I'm after the tool flange for a welding robot, 400 a year. Zero is the wrist centre, distances go forward along the torch axis, in mm.

Behind it is a hard steel spindle whose end face is at 67.85, with a 44 mm pilot bore 3.35 mm deep. The end can be drilled and tapped between 44 and 60 diameter. A bearing on the spindle, 60 mm bore, has an inner ring that ends at 68, and the flange must clamp that ring. A lip seal for a 65 mm shaft runs on the flange between 70 and 78. The ring that holds the seal doesn't turn with the flange and has a notch at 0°; the flange needs one in front of it, in line at the joint's zero.

The tool face is at 100. The tool brings four M4 screws on a 54 circle, at 0, 90, 180 and 270°, and two 4 mm pins on the same circle at 45 and 135°, which are pressed 6 mm deep into the flange. A cable needs a clear 40 mm passage. Loads are 300 N sideways at the tool face and 45 N m of twist, with spatter and dust around.

One outside diameter does two jobs: 65 mm suits the seal and gives the tool a broad face. The passage is 40 mm, so the wall is 12.5 mm and has room for every hole. A seal's track and tool threads that are used again and again call for steel: 42CrMo4, turned from tempered tube and blackened. In dust a lip seal wants a ground track of 55 HRC, and the tempered steel has only about 30 HRC. So the track from 70 to 78 is turned 0.3 mm over size, induction-hardened to 55 HRC before the holes are drilled, and plunge-ground after blackening to 65 h11 and Ra 0.2 to 0.8 µm. The hard layer is at least 0.5 mm deep after grinding, and the nearest screw holes lie 4.25 mm under the track.

A 44 mm spigot centres the flange in the spindle. Its shoulder sits at 68, so it meets the bearing's ring and stays 0.15 mm off the spindle's end. All the clamping goes into the ring.

Eight M4 screws on a 52 mm circle, at about 4.9 kN each, press with 39 kN. At a friction of 0.15 on a 31 mm radius that grips 180 N m, four times the peak twist. A pin hole beside them only sets the angle.

The screw heads sit in recesses 5 mm deep, below the tool face. They stand at 22.5° between the tool's threads and pins, with about 4.5 mm of steel left between.

The part in FreeCAD (millimetres):

```python
"""Flange."""

import math

import FreeCAD as App
import Part
from FreeCAD import Vector

FLANGE_X = 100
LEAD_IN = 0.5
FIT = 0.03  # off a pilot that slips into its seat
MARK = 1.5  # width of a zero mark
PITCH = {3: 0.5, 4: 0.7, 5: 0.8, 6: 1, 8: 1.25, 10: 1.5, 12: 1.75, 16: 2}
CLEARANCE = {3: 3.4, 4: 4.5, 5: 5.5, 6: 6.6, 8: 9, 10: 11, 12: 13.5, 16: 18}
COUNTERBORE = {3: 6, 4: 7.6, 5: 9.5, 6: 11, 8: 14.5, 10: 17.5, 12: 20, 16: 30}


def polar(radius, angle):
    return radius * math.cos(math.radians(angle)), radius * math.sin(math.radians(angle))


def circle(pcd, count, start=0.0):
    return [polar(pcd / 2, start + 360 * k / count) for k in range(count)]


def rods(points, d, z0, z1):
    return [Part.makeCylinder(d / 2, z1 - z0, Vector(x, y, z0)) for x, y in points]


def zero_mark(inner, outer, top, bottom):
    """One of the two notches that line up at a joint's zero. They tell the motor's turn; its encoder tells the rest."""
    r = MARK / 2
    a, b = Vector(bottom, -r, inner), Vector(bottom, r, inner)
    c, d = Vector(bottom, r, outer), Vector(bottom, -r, outer)
    slot = Part.Wire([
        Part.Arc(a, Vector(bottom, 0, inner - r), b).toShape(),
        Part.LineSegment(b, c).toShape(),
        Part.Arc(c, Vector(bottom, 0, outer + r), d).toShape(),
        Part.LineSegment(d, a).toShape(),
    ])
    return Part.Face(slot).extrude(Vector(top - bottom, 0, 0))


def spin(points):
    """Revolves a half section of (radius, z) about the z axis."""
    section = [Vector(0, r, z) for r, z in points]
    face = Part.Face(Part.makePolygon(section + section[:1]))
    return face.revolve(Vector(0, 0, 0), Vector(0, 0, 1), 360)


WRIST_BEARING_WIDTH = 8
WRIST_SEAL_BORE = 65
RETAINER_T = 10
PASSAGE = 40
J6_BEARING_X = 60
J6_END = J6_BEARING_X + WRIST_BEARING_WIDTH
SCREW = 4
FLANGE_SCREWS = circle(52, 8, 22.5)
FLANGE_SEAT = FLANGE_X - 5
FLANGE_DOWEL = (4, 12, (26, 0))  # diameter, length, point
FLANGE_PILOT = 44
TOOL_PCD = 54
TOOL_SCREWS = circle(TOOL_PCD, 4)
TOOL_SCREW_LENGTH = 30
TOOL_SEAT = FLANGE_X + 22
TOOL_PINS = circle(TOOL_PCD, 4, 45)[:2]  # the tool fits one way only
TOOL_PIN_D = 4
TOOL_PIN_START = FLANGE_X - 6

# The seal's track, from 70 to 78, is induction-hardened to 55 HRC and plunge-ground to 65 h11, Ra 0.2 to 0.8
start = J6_END - 3
pilot = (FLANGE_PILOT - FIT) / 2
rim = WRIST_SEAL_BORE / 2
bore = PASSAGE / 2
flange = spin([
    (pilot - LEAD_IN, start),
    (pilot, start + LEAD_IN),
    (pilot, J6_END),
    (rim - LEAD_IN, J6_END),
    (rim, J6_END + LEAD_IN),
    (rim, FLANGE_X - LEAD_IN),
    (rim - LEAD_IN, FLANGE_X),
    (bore + LEAD_IN, FLANGE_X),
    (bore, FLANGE_X - LEAD_IN),
    (bore, start + LEAD_IN),
    (bore + LEAD_IN, start),
])

# Head seats, clearance holes and dowel hole of the flange screws
cuts = rods(FLANGE_SCREWS, COUNTERBORE[SCREW], FLANGE_SEAT, FLANGE_X)
cuts += rods(FLANGE_SCREWS, CLEARANCE[SCREW], J6_END, FLANGE_X)
d, length, point = FLANGE_DOWEL
cuts += rods([point], d, J6_END, J6_END + length / 2 + 1)

# Threads of the tool screws, with their tap drill below
lead = PITCH[SCREW]
tap_drill = round(SCREW - lead + 0.01, 1)
bottom = TOOL_SEAT - (TOOL_SCREW_LENGTH + 2 * lead)
cuts += rods(TOOL_SCREWS, SCREW, bottom, FLANGE_X)
cuts += rods(TOOL_SCREWS, tap_drill, bottom - 3 * lead, FLANGE_X)

# Dowel holes of the tool
cuts += rods(TOOL_PINS, TOOL_PIN_D, TOOL_PIN_START - 1, FLANGE_X)

# The notch starts clear of the rim and ends 0.5 deep
cuts.append(zero_mark(J6_END + RETAINER_T + 2, FLANGE_X - 8, rim + 1, rim - 0.5))

for tool in cuts:
    flange = flange.cut(tool)

result = flange
Part.show(result)
```
